A crawler of up to 13.5 kg is lowered into manholes by a claw with a 5 mm crossbar. Design the piece on its roof that the claw catches; it also carries the straps of the belly weight.

Measure from the roof's flat top, on the centreline, x to the rear. The roof has two M3 threads at x −13 and 17. The crossbar lies across the crawler, slides along the roof from the front and must be caught when it rises. Allow 2 g for jerks: 265 N in all.

On each side a strap hangs outside the body, whose flank is 35 mm from the centreline. The strap has a pocket 24.4 wide, centred at x 16, between 35.4 and 38.4 from the centreline, open at the top and closed 53 below the roof. Its two M3 screws come from outside, on the pocket's middle, 28 and 42 below the roof.

It lives in sewage and is knocked about. 200 a year.

One sheet can do both jobs, so I laser cut it from 304 stainless and bend it: two hooks up, two legs down into the strap pockets. A welded frame would add joints that corrode.

The hook tips clear the roof by 6.3 mm, so the 5 mm bar slides under; when it rises it settles in a notch 8 mm wide. Both hooks stand 25.5 mm from the screws' line. Each takes 132 N, which bends the flat with 3.4 N·m. If only the 23 mm between the hooks resists, less the countersink, 3 mm sheet sees 138 MPa. At 2 mm it would be 311 MPa, and 304 would bend.

Three millimetres also fills the strap's pocket and holds the M3 threads in the legs. Inside bend radii are 3 mm, and a relief 3 mm wide and 1.5 mm deep parts the upward bends from the downward ones.

CAD program (CadQuery, mm):

```python
"""Hook plate. z is the height above the ground on which the wheels stand; the roof's flat top is at z = 104."""

import cadquery as cq

SEAM = 0.2
CLEAR = {2: 2.2, 2.5: 2.7, 3: 3.4, 4: 4.5, 5: 5.5}  # ISO 273
SINK = 2.24  # ISO 10642 head, in diameters

COVER_FACE = 35
LID_TOP = 104
HOOK_SCREWS = [(-13, 0), (17, 0)]
HOOK_T, HOOK_BEND, HOOK_PLATE_X, HOOK_Y, HOOK_ROOT, HOOK_RELIEF = 3, 3, (-22, 28), 24, 1, 1.5
LEG_X, LEG_Y, LEG_END = (4, 28), COVER_FACE + 2 * SEAM, 55
HOOK_FOOT = LID_TOP + HOOK_T + HOOK_BEND
HOOK_ARCS = [((HOOK_ROOT, 113), (-6, 120), (-20, 123)), ((-20, 123), (-30, 122), (-36, 118.5)), ((-36, 118.5), (-37, 112), (-30, 112)),
             ((-30, 112), (-25.5, 116), (HOOK_PLATE_X[0], 112))]  # the claw's 5 mm bar slides along the lid and under the tips
STRAP_X = sum(LEG_X) / 2
LEG_SCREWS = [(0, 76), (0, 62)]


def channel(start, end, y, outer, inner, bend, tip):
    """A bent sheet from x = start to end: its web lies between z = outer and inner, its walls stand at y and run from z = bend to tip."""
    flat, back = y - HOOK_BEND, y + HOOK_T
    return (
        cq.Workplane("YZ", origin=(start, 0, 0))
        .moveTo(-back, tip)
        .lineTo(-back, bend)
        .tangentArcPoint((-flat, outer), relative=False)
        .lineTo(flat, outer)
        .tangentArcPoint((back, bend), relative=False)
        .lineTo(back, tip)
        .lineTo(y, tip)
        .lineTo(y, bend)
        .tangentArcPoint((flat, inner), relative=False)
        .lineTo(-flat, inner)
        .tangentArcPoint((-y, bend), relative=False)
        .lineTo(-y, tip)
        .close()
        .extrude(end - start)
    )


top = LID_TOP + HOOK_T
hook_plate = channel(HOOK_PLATE_X[0], HOOK_ROOT, HOOK_Y, LID_TOP, top, HOOK_FOOT, HOOK_ARCS[-1][2][1])
strap = channel(*LEG_X, LEG_Y, top, LID_TOP, LID_TOP - HOOK_BEND, LEG_END)

# bend relief
neck = (
    cq.Workplane("XY", origin=((HOOK_ROOT + LEG_X[0]) / 2, 0, LID_TOP))
    .rect(LEG_X[0] - HOOK_ROOT, 2 * (HOOK_Y - HOOK_BEND - HOOK_RELIEF))
    .extrude(HOOK_T)
)

hook_outline = cq.Workplane("XZ", origin=(0, -HOOK_Y, 0)).moveTo(*HOOK_ARCS[0][0])
for _, middle, end in HOOK_ARCS:
    hook_outline = hook_outline.threePointArc(middle, end)
hook = (
    hook_outline
    .lineTo(HOOK_PLATE_X[0], HOOK_FOOT)
    .lineTo(HOOK_ROOT, HOOK_FOOT)
    .close()
    .extrude(HOOK_T)
)

piece = hook_plate.union(neck).union(strap).union(hook).union(hook.mirror("XZ"))

# lid screws
piece = (
    piece.copyWorkplane(cq.Workplane("XY", origin=(0, 0, top)))
    .pushPoints(HOOK_SCREWS)
    .cskHole(CLEAR[3], SINK * 3, 90)
)

# strap screws, through both legs
piece = (
    piece.copyWorkplane(cq.Workplane("XZ", origin=(STRAP_X, -(LEG_Y + HOOK_T), 0)))
    .pushPoints(LEG_SCREWS)
    .hole(3)
)

result = piece
```
